- Rigid back of a round suction cup for sheet metal. A separate rubber skirt seals round it.
- Datum: centre of the top face. The sheet lies 65 mm below.
- A swivel socket with a 62 mm foot stands on top. Its M36 × 1.5 spigot reaches 14 mm down, threaded over the last 9 mm. A 36 × 2.5 mm O-ring seals round it at the top face.
- The skirt's band, 4 mm high and about 151 mm inside, starts 11 mm down. Below it the skirt widens by 0.74 mm of radius per mm.
- Must hold 2 kN at -60 kPa on its own area, and carry 1.2 kN in use.
- Thin sheet must be supported inside, on push-on trim for a 4 mm edge. Air must still reach the whole inside.
- The disc must be held from below while the socket is tightened.
- 2,400 a year.

2 kN at 0.06 N/mm² needs 33,300 mm², a circle of 206 mm. I make the rim 208 mm, which holds 2.04 kN, and end it 10 mm above the sheet.

A hollow dish like this would waste most of a solid blank, and 2,400 a year pays for a metal die, so it is gravity cast in A356. Its top is 8 mm thick and its conical wall 6 mm along the radius, or 4.8 mm square to the cone, with 3° of draft and 3 mm fillets under the top.

An 8 mm top alone would catch only 3 mm of the spigot's thread. A 52 mm hub, 16 mm deep in all, catches all 9 mm, or six turns.

A ring rib 104 mm across tapers from 8 mm to 4 mm for the trim, which leaves its sides 2.4° of draft. Six notches in it pass air and take a holding bar. The thread, the skirt's groove and the 2 mm deep O-ring seat are turned, since they must fit and seal.

The model, in FreeCAD:

```python
"""Backing disc. Its top face is at z = 0; the skirt's band lies in the groove under its edge."""

import math
import FreeCAD as App
import Part
from FreeCAD import Vector

CUP_D, CUP_H, CUP_RIM, SKIRT_H = 230, 65, 2.5, 50
DISC_D, DISC_T = 160, 11
DISC_HUB_D, DISC_HUB_H = 52, 5
LIP_W = 4
DISH_D, DISH_H, DISH_WALL, CEILING_T, CAST_R, CAST_DRAFT = 208, 55, 6, 8, 3, 3
RIB_D, RIB_ROOT, RIB_TIP, RIB_NOTCHES, RIB_NOTCH_W, RIB_NOTCH_H = 104, 8, 4, 6, 10, 20  # the notches pass air and take a holding bar
SEAL_SEAT_D = 42.2
SEAL_SEAT_H = 2
SKIRT_SLOPE = (CUP_D - DISC_D) / 2 / (SKIRT_H - CUP_RIM)
GROOVE_R, GROOVE_Z = DISC_D / 2 - LIP_W, SKIRT_H - CUP_H
SPIGOT = 36


def on_cone(r):
    """The point of this radius on the dish's cone, on which the skirt lies."""
    return r, GROOVE_Z - (r - GROOVE_R) / SKIRT_SLOPE


def dish(outside):
    """The backing disc's hollow side as it is cast, under this outline from the axis to the cone."""
    draft, hub, rib, rim = math.tan(math.radians(CAST_DRAFT)), DISC_HUB_D / 2, RIB_D / 2, DISH_D / 2
    knee, foot = GROOVE_R - DISH_WALL, -DISC_T - DISC_HUB_H
    points = [*outside, on_cone(rim), (rim, -DISH_H), (knee + (DISH_H + GROOVE_Z) * SKIRT_SLOPE, -DISH_H), (knee, GROOVE_Z),
              (knee + (GROOVE_Z + CEILING_T) * draft, -CEILING_T), (rib + RIB_ROOT / 2, -CEILING_T), (rib + RIB_TIP / 2, -DISH_H),
              (rib - RIB_TIP / 2, -DISH_H), (rib - RIB_ROOT / 2, -CEILING_T), (hub - (foot + CEILING_T) * draft, -CEILING_T), (hub, foot),
              (0, foot)]
    section = Part.Face(Part.makePolygon([Vector(x, 0, z) for x, z in points + points[:1]]))
    casting = section.revolve(Vector(0, 0, 0), Vector(0, 0, 1), 360)
    corners = [e for e in casting.Edges
               if isinstance(e.Curve, Part.Circle) and abs(e.Curve.Center.z + CEILING_T) < 1e-6]
    casting = casting.makeFillet(CAST_R, corners)

    x, w = rib - RIB_ROOT, RIB_NOTCH_W / 2
    top_w, top = w - RIB_NOTCH_H * draft, RIB_NOTCH_H - DISH_H
    profile = Part.makePolygon([Vector(x, -w, -DISH_H), Vector(x, w, -DISH_H), Vector(x, top_w, top),
                                Vector(x, -top_w, top), Vector(x, -w, -DISH_H)])
    notch = Part.Face(profile).extrude(Vector(2 * RIB_ROOT, 0, 0))
    return casting.cut([notch.rotated(Vector(0, 0, 0), Vector(0, 0, 1), i * 360 / RIB_NOTCHES) for i in range(RIB_NOTCHES)])


r = DISC_D / 2
disc = dish([(0, 0), (r - 1.5, 0), (r, -1.5), (r, -DISC_T), (GROOVE_R, -DISC_T), (GROOVE_R, GROOVE_Z)])
disc = disc.cut(Part.makeCylinder(SPIGOT / 2, DISH_H, Vector(0, 0, -DISH_H)))
disc = disc.cut(Part.makeCylinder(SEAL_SEAT_D / 2, SEAL_SEAT_H, Vector(0, 0, -SEAL_SEAT_H)))

result = disc
Part.show(result)
```
